In a four-screw lift, this piece joins one ball nut to the plate that carries the load above it. Datum: the carrier's lower end, on the screw's axis.

- Below: a flanged nut, 58 mm flange with six 6.6 mm holes, four of them used, on a 47 mm circle. A 4 mm tie plate lies between flange and carrier. The nut's 36 mm body reaches 37 mm up into the carrier.
- Above: the load plate's underside at 68 mm, with a 36 mm bore and four 6.6 mm holes on a 47 mm circle.
- The 20 mm screw runs through. A 26 mm washer on its upper end comes down inside as far as the nut's top.
- Load: up to 4.7 kN in compression and 0.6 kN in tension. The nut must stay square to the plate.
- Annual need: 1,200.

The load is light for the size that the nut imposes: 4,700 N over about 1,500 mm² is 3 MPa. Aluminium 6061-T6 is ample and keeps the rising mass down. The shape is a tube, so it is turned from bar in two holdings, with both ends faced square to the bore.

It is 58 mm across, like the nut's flange. On the 47 mm circle that leaves 2.5 mm of metal on either side of each M6 thread at the lower end. Four blind threads at each end, 14 mm deep, take the screws from the nut and from the plate, so no through bolts are needed.

The 36 mm bore is 39 mm deep, 2 mm more than the nut's body, so the nut seats on its flange. Above it the bore narrows to 29 mm, which clears the 26 mm washer by 1.5 mm all round. A short 35.9 mm pilot centres the carrier in the plate.

The part in CadQuery (millimetres):

```python
"""Nut carrier."""

import math
import cadquery as cq

TIE_T = 4
NUT_Z = 150
NUT_D = 36
NUT_FLANGE = (58, 10)
NUT_PCD = 47
FRAME_Z = 232
TIE_Z = NUT_Z + NUT_FLANGE[1]
CARRIER_Z = TIE_Z + TIE_T
CARRIER_L, CARRIER_PILOT_D, CARRIER_THREAD = FRAME_Z - CARRIER_Z, 36, 14
CARRIER_OUTSIDE = [(57, 0), (58, 0.5), (58, CARRIER_L - 0.5), (57, CARRIER_L), (CARRIER_PILOT_D - 0.1, CARRIER_L), (CARRIER_PILOT_D - 0.1, CARRIER_L + 4.2), (34.3, CARRIER_L + 5)]
CARRIER_BORE = [(29, CARRIER_L + 5), (29, 39), (NUT_D, 39), (NUT_D, 0.5), (NUT_D + 1, 0)]
PITCH = {3: 0.5, 4: 0.7, 5: 0.8, 6: 1, 8: 1.25}


def polar(r, angle):
    return r * math.cos(math.radians(angle)), r * math.sin(math.radians(angle))


def circle_of(pcd, count, start=45):
    return [polar(pcd / 2, start + k * 360 / count) for k in range(count)]


def half_section(*runs):
    """The section of a round piece, from runs of (diameter, height)."""
    return cq.Workplane("XZ").polyline([(d / 2, z) for run in runs for d, z in run]).close()


def blind_thread(d, depth):
    """A tapped hole down from z = 0, with its tap drill and the drill's point."""
    core, end = round(d - PITCH[d], 1), depth + 2 * PITCH[d]
    section = half_section([(0, 0), (d, 0), (d, -depth), (core, -depth), (core, -end), (0, -end - 0.18 * core)])
    return section.revolve(360, (0, 0), (0, 1))


carrier = half_section(CARRIER_OUTSIDE, CARRIER_BORE).revolve(360, (0, 0), (0, 1))
top_hole = blind_thread(6, CARRIER_THREAD)
bottom_hole = top_hole.rotate((0, 0, 0), (1, 0, 0), 180)
for x, y in circle_of(NUT_PCD, 4):
    carrier = carrier.cut(top_hole.translate((x, y, CARRIER_L))).cut(bottom_hole.translate((x, y, 0)))

result = carrier
```
